A circuit board sits in a closed box on the outside of a robot's connector plate. Its plugs go through a slot in that plate into the base, where there is dust and some oil mist. Close the gap round the plugs, so that only they see the base.

The slot is 148 × 20 mm. The board lies parallel to the plate, 8.75 mm from it. It is 164 mm long, with the slot central along that length. Screw heads on the board begin 18 mm from the slot's long centre line on one side. The board is held by small M3 screws and must not be bent. The piece has to stay on the plate when the box is taken off for service. 800 a year.

The gap varies with a gasket and two painted faces, and the board tolerates little force, so the seal must be soft. I use closed-cell foam, 12 mm thick. Pressed to 8.75 mm it is squeezed by 27%, which closes it on both faces while pushing only lightly on the board.

It is a simple frame. The window repeats the slot, 148 × 20 mm, so no foam hangs in the way of the plugs. The border is 6 mm wide all round, which makes the outside 160 × 32 mm. That leaves 2 mm to the board's ends and 2 mm to the screw heads.

The foam is self-adhesive and sticks to the plate, so it stays there when the box comes off. It is cut from sheet by laser, which needs no tool for 800 pieces.

The model, in build123d:

```python
"""Header seal."""

import math
from functools import cache
from build123d import *

def on(at, x=0, y=0, z=0):
    return Plane(at.from_local_coords((x, y, z)), x_dir=at.x_dir, z_dir=at.z_dir)


def box(x0, y0, x1, y1, r=0):
    return [(x0, y0, r), (x1, y0, r), (x1, y1, r), (x0, y1, r)]


CENTRE = ((0, 0),)
HEADER_SLOT, HEADER_SEAL = (148, 20), (160, 32, 12)  # only the headers look into the base; a foam frame, squeezed by 27%, seals the board round them


def centred(centre, size, r=0):
    return box(centre[0] - size[0] / 2, centre[1] - size[1] / 2, centre[0] + size[0] / 2, centre[1] + size[1] / 2, r)


def corner_path(corners, closed=True):
    """The way round corners (x, y) or (x, y, r), where r > 0 rounds and r < 0 chamfers: (point, radius, middle) for each move; a radius > 0 turns left."""
    moves = []
    for k, corner in enumerate(corners):
        here, r = complex(*corner[:2]), corner[2] if len(corner) > 2 else 0
        if not r or not closed and k in (0, len(corners) - 1):
            moves.append((here, 0, None))
            continue
        back, on = (complex(*corners[i % len(corners)][:2]) - here for i in (k - 1, k + 1))
        back, on = back / abs(back), on / abs(on)
        half = math.acos(max(-1, (back / on).real)) / 2
        reach = r / math.tan(half) if r > 0 else -r
        middle = here + (back + on) / abs(back + on) * r * (1 / math.sin(half) - 1) if r > 0 else None
        moves += [(here + back * reach, 0, None), (here + on * reach, math.copysign(r, (back / on).imag) if r > 0 else 0, middle)]
    return [m for m, before in zip(moves, moves[-1:] + moves) if abs(m[0] - before[0]) > 1e-6]


def outline(corners, at=Plane.XY):
    moves, xy = corner_path(corners), lambda p: at.from_local_coords((p.real, p.imag, 0))
    return Wire([Edge.make_three_point_arc(xy(a[0]), xy(b[2]), xy(b[0])) if b[1] else Edge.make_line(xy(a[0]), xy(b[0])) for a, b in zip(moves, moves[1:] + moves[:1])])


def prism(corners, at, height, draft=0, edge=0, mode=Mode.ADD):
    """Extrudes an outline, with draft and a radius on its far edge."""
    solid = extrude(Face(outline(corners, at)), height, dir=at.z_dir, mode=Mode.PRIVATE).solid()
    if draft:
        sides = [f for f in solid.faces() if abs(f.normal_at().dot(at.z_dir)) < 0.5]
        solid = solid.draft(sides, at, draft)
    if edge:
        solid = solid.fillet(edge, solid.faces().sort_by(Axis(at.origin, at.z_dir))[-1].edges())
    add(solid, mode=mode)


def rod(d, z0, z1, at=Plane.XY, spots=CENTRE, mode=Mode.ADD):
    add([Solid.make_cylinder(d / 2, z1 - z0, on(at, *spot, z0)) for spot in spots], mode=mode)


def flat_piece(thickness, corners, holes=(), windows=()):
    with BuildPart() as sheet:
        prism(corners, Plane.XY, thickness)
        for window in windows:
            prism(window, Plane.XY, thickness, mode=Mode.SUBTRACT)
        for at, d in holes:
            rod(d, 0, thickness, spots=[at], mode=Mode.SUBTRACT)
    return sheet.part


@cache
def make_header_seal():
    return flat_piece(HEADER_SEAL[2], centred((0, 0), HEADER_SEAL, 6), windows=[centred((0, 0), HEADER_SLOT, 3)])


result = make_header_seal()
```
